This part covers a generator's control field and carries its three knobs' scales. Millimetres from the middle shaft, across and up the slope.

The field is sunk; its front edge is an arc through (0,-89.8) and (±126.8,-59.5); its back corners are at (±123.8,77.8), all rounded 5. A lamp island notches the back edge: an arc through (0,24.8) to (±84.2,36.6), corners rounded 13, then straight up. A button pocket, 58.7×35.7 with its rounded rim, is centred at (0,-48).

Shafts stand at 0 and ±69 across, each on a sealing washer 16 across that must seat on the housing. An open 3.2 hole for the potentiometer's lug goes through the housing 10.5 to the right of each shaft; splashes mustn't get in there. The left knob's skirt is 36.5 across, the others' 27.5.

Scales, centred on the top: power, left, 11 marks over 300 degrees; timer, middle, 15 over 260; pulser, right, 9 over 260. Timer and pulser add an off mark 40 degrees before.

Splashed; wiped with detergent and 70% ethanol. 1,000 a year.

Polyester film, 0.5 mm thick with an adhesive back, withstands the ethanol and detergent and lies flat on the field. A laser engraves the marks and then cuts the outline, so 1,000 a year need no cutting die.

The outline stays about 0.8 mm inside the flat field, so its edge doesn't ride up on the rounding at the foot of the step. The opening for the buttons is 58 × 35 mm, so it ends about where the pocket's rim starts to round.

Each shaft hole is 17 mm across. The 16 mm washer passes through it and seals on the housing itself, and the knob hides the gap. The washer doesn't reach the lug hole, and the film closes it poorly: only 10.5 - 1.6 - 8.5 = 0.4 mm of glued film separates it from the shaft hole, too little to keep splashes out. Each 3.2 mm lug hole is therefore sealed from inside with neutral-cure silicone, just before its potentiometer goes in. The hole is only half filled: the lug takes up the other half and presses the silicone round itself, while a full hole would push the film up.

The marks are 3 mm long and 0.5 mm wide. They start 19.25 mm from the power shaft and 15.25 mm from the others, at least 1 mm outside the skirts. Cut 0.3 mm deep, they leave 0.2 mm of film and can't rub off like a print.

CAD program (build123d, mm):

```python
"""Panel overlay. The origin is on the glued face, 1 down the slope from the middle shaft; y runs up the slope, z out of the field."""

from math import cos, radians, sin
from build123d import *

FIELD_FRONT, FIELD_CORNER, FIELD_BACK = -88, (126, -58), (123, 78)
NOTCH_FRONT, NOTCH_CORNER = 25, (85, 37)
POCKET_Y, POCKET_W, POCKET_H = -47, 58, 35
FILM = 0.5
KNOB_PITCH, KNOB_Y = 69, 1
KNOBS = {"power": (-KNOB_PITCH, KNOB_Y), "timer": (0, KNOB_Y), "pulser": (KNOB_PITCH, KNOB_Y)}
DIALS = {"power": (19.5, 11, 300), "timer": (15.5, 15, 260), "pulser": (15.5, 9, 260)}  # inner radius, ticks, their span
SWITCHED, OFF = ("timer", "pulser"), 260  # these click off in the 40 degrees before their scale begins
TICK_L, TICK_W, TICK_DEPTH = 2.5, 0.5, 0.3


def polar(r, angle):
    return Vector(r * cos(radians(angle)), r * sin(radians(angle)))


def field_outline(grow):
    """The sunk field round the knobs, with the notch for the indicator island."""
    (cx, cy), (bx, by), (nx, ny) = FIELD_CORNER, FIELD_BACK, NOTCH_CORNER
    with BuildSketch() as field:
        with BuildLine():
            ThreePointArc((-cx, cy), (0, FIELD_FRONT), (cx, cy))
            ThreePointArc((-nx, ny), (0, NOTCH_FRONT), (nx, ny))
            for s in (-1, 1):
                Polyline((s * cx, cy), (s * bx, by), (s * nx, by), (s * nx, ny))
        make_face()
        fillet(field.vertices().group_by(Axis.Y)[1], 14)
        fillet(field.vertices().filter_by(lambda v: abs(v.Y - by) < 0.01 or abs(v.Y - cy) < 0.01), 4)
        if grow:
            offset(amount=grow)
    return field.sketch


def dial_ticks():
    """Each tick as its two ends."""
    return [(Vector(KNOBS[name]) + polar(r, a), Vector(KNOBS[name]) + polar(r + TICK_L, a)) for name, (r, count, span) in DIALS.items()
            for a in [OFF] * (name in SWITCHED) + [90 + span * (0.5 - i / (count - 1)) for i in range(count)]]


def overlay(outline, ticks):
    with BuildPart() as film:
        extrude(outline, amount=FILM, dir=(0, 0, 1))
        with BuildSketch(Plane.XY.offset(FILM)):
            for ends in ticks:
                SlotArc(Edge.make_line(*ends), TICK_W)
        extrude(amount=-TICK_DEPTH, mode=Mode.SUBTRACT)
    return film.part


with BuildSketch() as outline:
    add(field_outline(0))
    with Locations((0, POCKET_Y)):
        RectangleRounded(POCKET_W, POCKET_H, 9, mode=Mode.SUBTRACT)
    with Locations(*KNOBS.values()):
        Circle(8.5, mode=Mode.SUBTRACT)  # 0.4 from the lug holes, which silicone seals from inside

result = overlay(outline.sketch, dial_ticks())
```
